- The operator sets the weight of the pane with a lever, and reads it on this scale.
- Datum: the lever's axis, on the flat front of a control panel.
- A 22 mm threaded neck comes through the panel. A nut 28 mm across flats clamps the scale on it.
- The lever is 11 mm wide, reaches 58 mm out from its axis over the scale, and turns 270 degrees, from 0 to 25 kg. It must be readable in steps of 2.5 kg.
- Two round stop pins, 7 mm across with M4 studs, stand on the scale at 36 mm radius and end the lever's travel exactly at 0 and 25 kg.
- The next device on the panel begins 63 mm from the axis.
- Gloved hands and glass dust; the marks must not wear off.
- 150 a year.

Ten steps of 2.5 kg over 270 degrees make eleven marks, 27 degrees apart. They run from 32 to 39 mm radius, outside the nut, and are engraved 0.3 mm deep, so wiping and gloves do not remove them.

Marks alone could not be read as they must be: nothing would show which end is 0, and the lever hides the mark it stands on. So the figures 0, 5, 10, 15, 20 and 25 stand upright inside their marks, 5 mm high, centred at 26 mm radius and engraved as deep as the marks. The lever is read from the marks and figures on either side of it: the next marks begin 14.5 mm from its middle line, and it covers only 5.5 mm. At 0 and 25 kg it rests on its stop. The lever works a pressure regulator, which rises clockwise, so 0 is at the lower left end mark, at 225 degrees in the program, and 25 at the lower right one, at -45 degrees.

The figures are at most 7 mm wide, in straight strokes of 0.6 mm. They lie between 21.7 and 30.3 mm radius, clear of the nut's corners at 16.2 mm and of the marks at 32 mm.

The stop pins have to stand beyond the end marks by half the lever and half a pin. At 36 mm radius, 9 mm is 14.5 degrees, so their 4.5 mm holes lie that far outside the first and last marks. Having holes and marks in one piece ties the stops to the scale.

The outside diameter is 84 mm. That leaves 3 mm beyond the marks, and it stays well clear of the next device. The 22.5 mm bore fits the neck.

Aluminium sheet of 1.5 mm lies flat under the nut. The laser engraves and cuts it in one job.

CAD program (CadQuery, mm):

```python
"""Dial scale. One tick for each 2.5 kg of load, from 0 to 25 kg, and a figure for each 5 kg."""

from math import asin, cos, degrees, radians, sin
import cadquery as cq


def polar(radius, angle):
    return radius * cos(radians(angle)), radius * sin(radians(angle))


PANEL_HOLE = 22.5
SCALE_D, SCALE_T, TICK_SPAN, TICK_W, TICK_DEPTH, TICK_ANGLES = 84, 1.5, (32, 39), 0.2, 0.3, range(-45, 226, 27)
FIGURE_R, FIGURE_H, FIGURE_W, FIGURE_PITCH, FIGURE_LINE = 26, 5, 3, 4, 0.6  # width and pitch are those of one digit
# The digits' strokes, from corner to corner of a field that runs from -1 to 1 both ways
DIGITS = {"0": [(-1, -1), (-1, 1), (1, 1), (1, -1), (-1, -1)], "1": [(0, -1), (0, 1)],
          "2": [(-1, 1), (1, 1), (1, 0), (-1, 0), (-1, -1), (1, -1)], "5": [(1, 1), (-1, 1), (-1, 0), (1, 0), (1, -1), (-1, -1)]}
LEVER_D = 11
DIAL_STOP_D = 7
DIAL_STOP_R = 36
DIAL_STOP_LEAD = degrees(asin((LEVER_D + DIAL_STOP_D) / 2 / DIAL_STOP_R))
DIAL_STOPS = [polar(DIAL_STOP_R, angle) for angle in (TICK_ANGLES[0] - DIAL_STOP_LEAD, TICK_ANGLES[-1] + DIAL_STOP_LEAD)]


def figure(sketch, number, at):
    """An upright number in straight strokes, centred on a point."""
    w, h = (FIGURE_W - FIGURE_LINE) / 2, (FIGURE_H - FIGURE_LINE) / 2
    for k, digit in enumerate(number):
        x, y = at[0] + FIGURE_PITCH * (k - (len(number) - 1) / 2), at[1]
        for (x0, y0), (x1, y1) in zip(DIGITS[digit], DIGITS[digit][1:]):
            sketch.push([(x + w * (x0 + x1) / 2, y + h * (y0 + y1) / 2)])
            sketch.rect(w * abs(x1 - x0) + FIGURE_LINE, h * abs(y1 - y0) + FIGURE_LINE)
            sketch.reset()


figures = cq.Sketch()
for load, angle in zip(range(0, 26, 5), TICK_ANGLES[::-2]):  # clockwise from 0 at the lower left
    figure(figures, str(load), polar(FIGURE_R, angle))
figures.clean()

result = (
    cq.Workplane("XY")
    .circle(SCALE_D / 2)
    .circle(PANEL_HOLE / 2)
    .pushPoints(DIAL_STOPS)
    .circle(4.5 / 2)
    .extrude(SCALE_T)
    .faces(">Z")
    .workplane(origin=(0, 0, SCALE_T))
    .polarArray(sum(TICK_SPAN) / 2, TICK_ANGLES[0], TICK_ANGLES.step, len(TICK_ANGLES), fill=False)
    .rect(TICK_SPAN[1] - TICK_SPAN[0], TICK_W)
    .cutBlind(-TICK_DEPTH)
    .faces(">Z")
    .workplane(origin=(0, 0, SCALE_T))
    .placeSketch(figures)
    .cutBlind(-TICK_DEPTH)
)
```
